A robot vacuum sweeps with two short rollers in line, and we need the sweeping sleeve for the left one, 200,000 a year. It goes over a stiff core 75 mm long. Measured from the core's outer, driven end, the core is 22 mm in diameter for the first 2 mm, then tapers evenly to 20.6 mm at the inner end. An 8 mm gap separates that end from the facing roller, and hair should travel into this gap.

The floor lies 19.5 mm below the axis, and the tunnel round the roller has a radius of 21.3 mm. Seen from the driven end, the roller turns anticlockwise at 1,200 rpm, with up to 0.17 N m if it jams. It meets grit, damp crumbs, rugs and hard floors that mustn't be scratched, and owners rinse it.

The sleeve must touch the floor without scratching it, grip its core without glue, and move hair inward. I mould it in silicone, which bends over grit and rinses clean.

Five blades reach a radius of 20.5 mm as moulded. The core stretches the bore by 0.3 mm in radius, and as silicone keeps its volume, the tips move out by about 0.25 mm, to 20.75 mm: 1.25 mm into the floor, 0.55 mm clear of the tunnel. They taper from about 1.9 mm thick at the body to 1 mm at the tip, so the bending spreads along the blade instead of gathering at its root. Each twists 40° over the length, with the driven end leading, so contact with the floor runs toward the gap and takes hair along. The constant outer section lets the sleeve turn out of its mould.

The bore tapers with the core, from 21.4 to 20 mm, 0.6 mm under the core's size. With a wall of 2 mm or more and silicone of 2 MPa, that 2.8% stretch presses with about 50 N over 5,000 mm². At a friction of 0.5 it holds 25 N × 10.7 mm = 0.27 N m, against the 0.17 N m of a jam.

The model, in build123d:

```python
"""Left roller."""

from build123d import *

BRUSH_R = 20.6
BRUSH_HALF = 80
BRUSH_GAP = 8


def discs(d, points=((0, 0),), bore=0):
    with BuildSketch(mode=Mode.PRIVATE) as s:
        with Locations(*points):
            Circle(d / 2)
            if bore:
                Circle(bore / 2, mode=Mode.SUBTRACT)
    return s.sketch


def poly(*points, r=0):
    turning = sum(a[0] * b[1] - a[1] * b[0] for a, b in zip(points, points[1:] + points[:1]))
    with BuildSketch(mode=Mode.PRIVATE) as s:
        Polygon(*(points if turning > 0 else points[::-1]), align=None)
        if r:
            fillet(s.vertices(), r)
    return s.sketch


def turned(*profile):
    """A body of revolution about z through the corners (radius, z)."""
    return Solid.revolve((Plane.XZ * poly(*profile)).face(), 360, Axis.Z)


ROLLER_L = BRUSH_HALF - 1 - BRUSH_GAP / 2
CORE_D = 22
BLADE_TWIST = 40
hand = 1

blades = Sketch() + [Rot(0, 0, 72 * k) * poly((11.5, -1), (BRUSH_R - 0.1, -0.5), (BRUSH_R - 0.1, 0.5), (11.5, 1)) for k in range(5)]
with BuildPart() as sleeve:
    add(Solid.extrude_linear_with_rotation((blades + discs(CORE_D + 3.4)).face(), (0, 0, 0), (0, 0, ROLLER_L), hand * BLADE_TWIST))
    add(turned((0, 0), (CORE_D / 2 - 0.3, 0), (CORE_D / 2 - 1, ROLLER_L), (0, ROLLER_L)), mode=Mode.SUBTRACT)

result = sleeve.part
```
